Each end of our camera dolly is a closed nose with two upright side walls, four per dolly, 400 a year. Please design that wall. Measure x from the dolly's centre and z from the floor, in millimetres.

- Above: deck underside at z=214, M6 screws coming down at x=210 and 365.
- Rear: a rib's face at x=158, M5 screws at z=135 and 200.
- Front: plates with their inner face at x=454, lower edge z=87, M5 screws at z=105, 125 and 142.
- Sloping cover: its inner face follows x+z=600.7.
- Inside: a 10 mm floor plate butts against the wall, with M5 threads in its edge at x=200 and 390, z=115.

Sideways there are 12.5 mm between that floor plate and a bracket. An emergency stop puts 340 N along x into each wall. The bay gets warm and must breathe.

Nearly everything screws into the edges of this wall, so its thickness follows from the threads. A 12 mm plate leaves 3 mm beside an M6 and still clears the bracket by 0.5 mm.

I laser cut the 6061 profile, then drill and tap the edges. The shape is flat and the same on both sides, so one part serves all four places.

The M6 threads in the top edge and the M5 threads in the front edge are 12 mm deep; those at the rear are 10 mm. The floor plate's screws pass through 5.5 mm holes. The sloping edge stays about 0.35 mm off the cover, so the cover seats on the deck and on the wall's front edge, not on its slope. The lower edge lies level with the front plate.

An 8 mm hole vents the bay. At 340 N a plate this deep is hardly stressed.

The part in build123d (millimetres):

```python
"""Nose cheek."""

from math import sqrt
from build123d import *

PITCH = {2.5: 0.45, 3: 0.5, 4: 0.7, 5: 0.8, 6: 1, 8: 1.25, 10: 1.5, 16: 2}
CLEARANCE = {2.5: 2.9, 3: 3.4, 4: 4.5, 5: 5.5, 6: 6.6, 8: 9, 10: 11}
DECK_L = 790
DECK_T = 20
DECK_Z = 214
DECK_TOP = DECK_Z + DECK_T
NOSE_T = 20
NOSE_X = 474
BELLY_Z = 87
KNEE_SCREW_Z, END_SCREW_Z = 142, (105, 125)
PLATE_T = 12
RIB_X = 152
CHEEK_X = RIB_X + PLATE_T / 2
CHEEK_DECK_X, CHEEK_FLOOR_X, CHEEK_RIB_Z = (210, 365), (200, 390), (135, 200)
FLOOR_Z = 110
FLOOR_T = 10
X, Y, Z = Vector(1, 0, 0), Vector(0, 1, 0), Vector(0, 0, 1)
HANGING = (Align.CENTER, Align.CENTER, Align.MAX)


def facing(way, points):
    """Places at the points, with z along way: the mouths of holes and the seats of screws."""
    return [Plane(point, z_dir=way).location for point in points]


def on_top(z, points):
    return facing(Z, [(x, y, z) for x, y in points])


def holes(d, depth, places):
    with Locations(*places):
        Cylinder(d / 2, depth, align=HANGING, mode=Mode.SUBTRACT)


def tapped(m, depth, places):
    """Blind threads, drilled two pitches and a half deeper."""
    holes(m, depth, places)
    holes(round(m - PITCH[m], 1), depth + 2.5 * PITCH[m], places)


def outline(points, plane=Plane.XY):
    with BuildSketch(plane) as sketch:
        with BuildLine():
            Polyline(*points, close=True)
        make_face()
    return sketch.sketch


NOSE_IN = NOSE_X - NOSE_T

run = DECK_L / 2 + DECK_TOP - NOSE_T * sqrt(2) - 0.5  # x + z along its sloping edge
with BuildPart() as cheek:
    extrude(outline([(CHEEK_X, BELLY_Z), (NOSE_IN, BELLY_Z), (NOSE_IN, run - NOSE_IN), (run - DECK_Z, DECK_Z), (CHEEK_X, DECK_Z)], Plane.XZ), PLATE_T / 2, both=True)
    holes(CLEARANCE[5], PLATE_T, facing(Y, [(x, PLATE_T / 2, FLOOR_Z + FLOOR_T / 2) for x in CHEEK_FLOOR_X]))
    holes(8, PLATE_T, facing(Y, [(408, PLATE_T / 2, 157)]))  # vent
    tapped(6, 12, on_top(DECK_Z, [(x, 0) for x in CHEEK_DECK_X]))
    tapped(5, 12, facing(X, [(NOSE_IN, 0, z) for z in (*END_SCREW_Z, KNEE_SCREW_Z)]))
    tapped(5, 10, facing(-X, [(CHEEK_X, 0, z) for z in CHEEK_RIB_Z]))

result = cheek.part
```
